To send the mower home when it rains, we measure whether water bridges two metal contacts on its top. Design the contact; both are the same, 40,000 a year.

They stand 7 mm apart in a shallow recess, 12 x 5 mm, in the black plastic console. The recess floor is the datum, and the surface round it lies 1.2 mm higher. Each contact has a round hole of 1.95 mm, running 6 mm down through the plastic. Below, a thin lead is joined to it and needs at least 3 mm of bare metal. A drop must reach from one contact to the other, but they must never touch. They see rain, sun and wiping hands, carry almost no current, and mustn't turn or pull out.

A contact that is always wet and carries a small voltage must not rust, so it is stainless 304. At this number a little headed pin is the cheapest form: the head is upset from 2 mm wire.

The head is 3.6 mm across, which leaves 3.4 mm between the two for a drop to bridge. It is 2 mm high, so its domed top stands about 0.8 mm above the surface, where rain finds it and a cloth slides over.

The shank is a press fit in the 1.95 mm hole, which keeps it from turning or creeping out. At 10 mm long it leaves 4 mm under the plastic for the lead. The tip is tapered to find the hole.

The part in build123d (millimetres):

```python
"""Rain pin."""

from build123d import *

def bent(corners, radii):
    """A polygon, rounded at the corners that have a radius."""
    wire = Wire.make_polygon(corners)
    for corner, radius in radii.items():
        wire = wire.fillet_2d(radius, [wire.vertices().sort_by_distance(corner)[0]])
    return wire


def turned(*profile, radii=None):
    """Points of radius and height, revolved about Z."""
    outline = Plane.XZ * bent(profile, radii) if radii else Wire.make_polygon([(r, 0, z) for r, z in profile])
    return Solid.revolve(Face(outline), 360, Axis.Z)


RAIN_PIN = ((0, -10), (0.8, -10), (1, -9.6), (1, 0), (1.8, 0), (1.8, 0.8), (1.4, 1.5), (0.8, 1.9), (0, 2))

with BuildPart() as pin:
    add(turned(*RAIN_PIN))

result = pin.part
```
